The gripper of a plate-handling machine works inside a hollow body whose two ends are open, and each end needs a cover that keeps fingers and splashes away from springs and motor, yet comes off for service. Each end face is 82 mm wide and 53 mm high with walls 4 mm thick and solid upper corners 11 mm wide and 12 mm high; from the middle of its top edge, M3 threads lie 8 mm down and 35 mm to either side. The only loads are wiping with 70% ethanol and an occasional push by hand, and 1000 covers are needed a year.

Nothing here calls for a formed part, so it is a flat blank, laser-cut from 2 mm 5052 and anodised against the ethanol. Only the upper corners offer threads. The sheet therefore has to stay flat along the bottom by its own stiffness, where it simply lies on the body's rim.

I make it 80 x 51.5 mm. It stops 1 mm inside the body's sides and 1.5 mm below its top, so small errors in the body leave no edge standing out there. It still overlaps the rim by at least 2.5 mm all round. The upper corners have 6 mm radii, the lower ones 1 mm. Two 3.4 mm holes take the screws.

CAD program (CadQuery, mm):

```python
"""Gripper cover. X points out of the body and Z up; the middle of the end face's top edge is at (34, 0, 230)."""

import cadquery as cq

LINK_Z = 222
BOX_X = 34
BOX_Y = 41
BOX_Z = 177
BOX_TOP = 230
BOX_COVER = 2
CLEARANCE = 3.4

result = (
    cq.Workplane("XY", origin=(BOX_X, 0, BOX_Z))
    .box(BOX_COVER, 2 * (BOX_Y - 1), BOX_TOP - 1.5 - BOX_Z, centered=(False, True, False))
    .faces("<Z").edges("|X").fillet(1)
    .faces(">Z").edges("|X").fillet(6)
    .faces(">X").workplane(origin=(0, 0, LINK_Z))
    .pushPoints([(-35, 0), (35, 0)])
    .hole(CLEARANCE)
)
```
